Returning coolant enters a piping manifold through a tube 150 mm outside with a 3 mm wall, and goes on into an elbow 100 mm outside with a 3.5 mm wall. Design the piece that joins them. Measured from the elbow's square end, the larger tube may start up to 160 mm away on the same axis; both neighbours are 316 stainless steel and the joints are never opened. The piece passes 500 l/min of 25% propylene glycol at up to 66 °C and is rated at 10 bar; 400 are needed a year.

The flow narrows from 150 to 100 mm, so a plain straight cone is enough. I make it 140 mm long, which gives a slope of atan(25/140) = 10° to the axis. That keeps both ends close to square with their tubes for butt welding.

The material is 316, like its neighbours. The cone is spun, then both ends are faced to length. The wall is 3 mm measured across the axis. At the large end this matches the 144 mm bore exactly. At the small end the bore is 94 mm against the elbow's 93, a step of 0.5 mm all round, which the weld can take.

The large end is the most stressed: 1 MPa × 72/(3 × cos² 10°) = 25 MPa at 10 bar, low for 316.

The part in FreeCAD (millimetres):

```python
"""Inlet reducer."""

import FreeCAD as App
import Part
from FreeCAD import Vector

SMALL_OD = 100
LARGE_OD = 150
LENGTH = 140
SPUN_WALL = 3

outer = Part.makeCone(SMALL_OD / 2, LARGE_OD / 2, LENGTH)
bore = Part.makeCone(SMALL_OD / 2 - SPUN_WALL, LARGE_OD / 2 - SPUN_WALL, LENGTH)

result = outer.cut(bore)
Part.show(result)
```
